Two short operating shafts on the side of a dividing head each need a handle. One locks the spindle, the other moves an index pin.

Each shaft ends in a cone-shaped head with an M6 thread, 10.5 mm deep, square to the cone's surface. The surface there is about 7 mm from the shaft's axis. The hand pulls with up to 60 N, and the tip should lie about 40 mm from the shaft's axis to give the lock enough torque. Hands are oily, and gloves are common.

The handles stay in place for life but must be replaceable. 3,000 a year, two per head.

Sixty newtons at the end of a 35 mm handle is 2.1 Nm at its root, and the thinnest place decides the material. The M6 stud has a run-out groove of 4.6 mm under the shoulder: 2.1 Nm on that section is about 220 MPa. Mild steel would be close to yielding, so I use tempered 42CrMo4.

The stud is 9 mm long and stops short of the hole's bottom, so the shoulder seats first. But the shoulder is flat and touches the cone only on two short lines, and a smooth round handle is tightened by hand, so the thread alone would work loose. I therefore have the stud and the hole degreased and the handle screwed in with medium-strength threadlocker, which still lets pliers unscrew it. The drops go into the hole as well as on the stud, because the air trapped in a blind hole pushes them off the thread. From 7 mm at the root the handle widens to 9.5 mm at half its length, which gives the fingers something to hold, and the end is rounded by 3.5 mm.

Everything is round about one axis, so it is turned complete from bar, thread included, with no milling or drilling.

CAD program (FreeCAD, mm):

```python
"""Lever handle."""

import math

import FreeCAD as App
import Part
from FreeCAD import Vector

HANDLE_L = 35
HANDLE_D = 9.5
HANDLE_THREAD, HANDLE_STUD, HANDLE_ROOT = 6, 9, 7  # the stud, held by medium-strength threadlocker
HANDLE_RELIEF = (4.6, -1.85, 1.85)
HANDLE_CHAMFER = 0.7
HANDLE_ROUND = 3.5

floor, z, width = HANDLE_RELIEF

# diameter and height of each corner, from the inner end of the rounding to its outer end
HANDLE = [
    (HANDLE_D - 2 * HANDLE_ROUND, HANDLE_L),
    (0, HANDLE_L),
    (0, -HANDLE_STUD),
    (HANDLE_THREAD - 2 * HANDLE_CHAMFER, -HANDLE_STUD),
    (HANDLE_THREAD, -HANDLE_STUD + HANDLE_CHAMFER),
    (HANDLE_THREAD, z),
    (floor, z),
    (floor, z + width),
    (HANDLE_ROOT, z + width),
    (HANDLE_D, HANDLE_L / 2),
    (HANDLE_D, HANDLE_L - HANDLE_ROUND),
]

points = [Vector(d / 2, 0, h) for d, h in HANDLE]
centre = Vector(HANDLE_D / 2 - HANDLE_ROUND, 0, HANDLE_L - HANDLE_ROUND)
middle = centre + Vector(1, 0, 1) * (HANDLE_ROUND / math.sqrt(2))
rounding = Part.Arc(points[-1], middle, points[0]).toShape()

section = Part.Face(Part.Wire(Part.makePolygon(points).Edges + [rounding]))
result = section.revolve(Vector(0, 0, 0), Vector(0, 0, 1), 360)
Part.show(result)
```
